Needed: 2,400 a year of a short shaft that joins a belt pulley on one side of a wooden plate to a crank wheel on the other. Distances are from the plate's outer face, outward positive.

- Two flanged bearings, 4 mm bore and 4 mm long, sit in the 8 mm plate with 1 mm flanges on both faces. Inner rings are 5.2 mm across; outer rings begin at 5.6 mm.
- A loose sleeve, 4.1 mm bore, fills -9 to -13 mm.
- The wooden pulley, 3.5 mm bore, fills -13 to -19 mm and is fitted last.
- The wooden wheel's inner face is at 2 mm. It has a recess 13.2 mm across and 0.6 mm deep, then a blind bore of 8.9 mm that ends 4.4 mm from that face.
- A hand on the figure puts 31 N on the crank, 10.5 mm out. It must not tilt the wheel.
- About 0.3 mm of end float; 24 rpm; indoor air.

The shaft is turned in one piece from stainless 303, which cuts cleanly and stays bright indoors. The journal is 3.98 mm. At the outer bearing the hand's load gives 31 × 11.5/6.2 = 58 MPa, which is low for this steel.

The pulley end has to pass through both bearings, so its seat is turned to 3.6 mm. Knurling raises it to 3.85 mm at most, still under the journal but enough to grip a 3.5 mm bore.

At the other end a 5 mm shoulder, 0.3 mm long, touches only the bearing's inner ring. Beyond it, a collar 13 mm across and 1 mm thick sits in the wheel's recess. The wheel is pressed against it with epoxy, which keeps it from tilting on the short 9 mm spigot. The spigot is knurled too, and stops 0.1 mm short of the bore's floor, so the collar is what seats.

The part in FreeCAD (millimetres):

```python
"""Crankshaft."""

import FreeCAD as App
import Part
from FreeCAD import Vector

PLATE_T, PLATE_GAP = 8, 16
SLIP = 0.1
WHEEL_OFF = 2
FLANGE_T = 1
JOURNAL_D = 3.98
SHOULDER_D = 5
SHOULDER_L = 0.3
SHAFT_FLOAT = 0.3  # set with a feeler as the pulley is pressed on
PULLEY_KNURL_D = 3.6
WHEEL_KNURL_D = 9
WHEEL_GRIP = 4.4
COLLAR_D = 13
COLLAR_T = 1
COLLAR_SUNK = FLANGE_T + SHAFT_FLOAT + SHOULDER_L + COLLAR_T - WHEEL_OFF
SHAFT_CHAMFER, SHAFT_RAMP = 0.3, 0.5
PULLEY_T = 6
SLEEVE_L = (PLATE_GAP - PULLEY_T) / 2 - FLANGE_T
PULLEY_FROM, SHOULDER_AT = -PLATE_T - FLANGE_T - SLEEVE_L, FLANGE_T + SHAFT_FLOAT
SHAFT_START, SHAFT_END, COLLAR_FACE = PULLEY_FROM - PULLEY_T, WHEEL_OFF + WHEEL_GRIP - SLIP, WHEEL_OFF + COLLAR_SUNK
PULLEY_END = [(PULLEY_KNURL_D - 2 * SHAFT_CHAMFER, SHAFT_START), (PULLEY_KNURL_D, SHAFT_START + SHAFT_CHAMFER), (PULLEY_KNURL_D, PULLEY_FROM),
              (JOURNAL_D, PULLEY_FROM + SHAFT_RAMP), (JOURNAL_D, SHOULDER_AT), (SHOULDER_D, SHOULDER_AT), (SHOULDER_D, SHOULDER_AT + SHOULDER_L), (COLLAR_D, SHOULDER_AT + SHOULDER_L)]
WHEEL_END = [(WHEEL_KNURL_D - 2 * SHAFT_CHAMFER, SHAFT_END), (WHEEL_KNURL_D, SHAFT_END - SHAFT_CHAMFER), (WHEEL_KNURL_D, COLLAR_FACE), (COLLAR_D, COLLAR_FACE)]

points = [Vector(d / 2, 0, z) for d, z in [(0, SHAFT_START)] + PULLEY_END + WHEEL_END[::-1] + [(0, SHAFT_END)]]
profile = Part.Face(Part.makePolygon(points + points[:1]))
shaft = profile.revolve(Vector(0, 0, 0), Vector(0, 0, 1), 360)

result = shaft
Part.show(result)
```
